The flight controller senses motion, and the rotors shake the deck that it sits on: 39.5 Hz from each shaft in a hover with a full tank and 79 Hz from its blades, falling to 30 and 60 Hz as the tank empties. Put something between the two that takes the edge off this and also holds the controller down.

The controller is a flat-bottomed case, 64 × 52 mm, weighing 90 g. The deck under it is flat anodised aluminium. Nothing may stick out past the case, because plugs and leads pass close by. Height is short, so stay under 5 mm. The space is damp but not sprayed. 300 a year.

Screws would carry the shaking straight into the case. Four small squares of very soft silicone gel (about 30 kPa), bonded to both deck and case with neutral-cure silicone adhesive, hold it and leave no rigid path.

Each square is 5 mm wide. One stands near each corner, 11 mm inside the case's edges, which puts their middles 37 × 25 mm apart, so that it can't catch a lead even if it is stuck on slightly askew, and so that the case rocks no faster than it bounces. Square corners are where a bonded pad starts to peel, but the case's weight keeps these pressed shut. Even upside down, its 0.9 N on their 1 cm² pulls with only 9 kPa and stretches them by under 2 mm.

They are 4.5 mm thick, within the height allowed. For 300 aircraft a year, 1,200 squares are cut with a wet blade from cast sheet, with no die to pay for.

They have to be this small and soft. To take the edge off the shaking, the case must resonate on them below 42 Hz for the blades' 60 to 79 Hz, and below 21 Hz for the shafts' 30 to 39.5 Hz. A single pad of soft foam (100 kPa), 60 × 48 mm and 3 mm thick, has 95 N/mm, which puts 90 g at 164 Hz and makes the 79 Hz about 1.3 times as strong. On the gel squares, the case's weight is 9 kPa, which squeezes them by about 1 mm and stiffens them to about 1.2 N/mm in all. The case then resonates at 18 to 19 Hz: about 0.6 of the shafts' shaking gets through at 30 Hz and 0.3 at 39.5 Hz, and about a tenth of the blades' at 60 Hz and less at 79 Hz. That still has to be measured on a running aircraft with all leads plugged in, with a full tank and with an empty one, and so has how far the case hops in a hard landing.

Two leads must suit so soft a mount, and I ask both of the wiring's designer. The lead from the controller to the radio runs straight for 28 mm between screwed plugs, which would carry the shaking past the gel: it needs about 60 mm more length, in one loose turn between the two cases. The video lead crosses the case 21.25 mm above the deck, but the top of the 18 mm case stands at 21.5 mm on the squeezed gel: that lead must rise by 1.5 mm, which leaves 1.25 mm between them.

The model, in OpenSCAD, is one square at its full height, before the case squeezes it. Each aircraft takes four:

```openscad
// Damping pad. Four of them damp the flight controller.

$fn = 96;

// a gel square's free height and width
PAD_T = 4.5;
PAD_W = 5;

translate([-PAD_W / 2, -PAD_W / 2, 0])
    cube([PAD_W, PAD_W, PAD_T]);
```
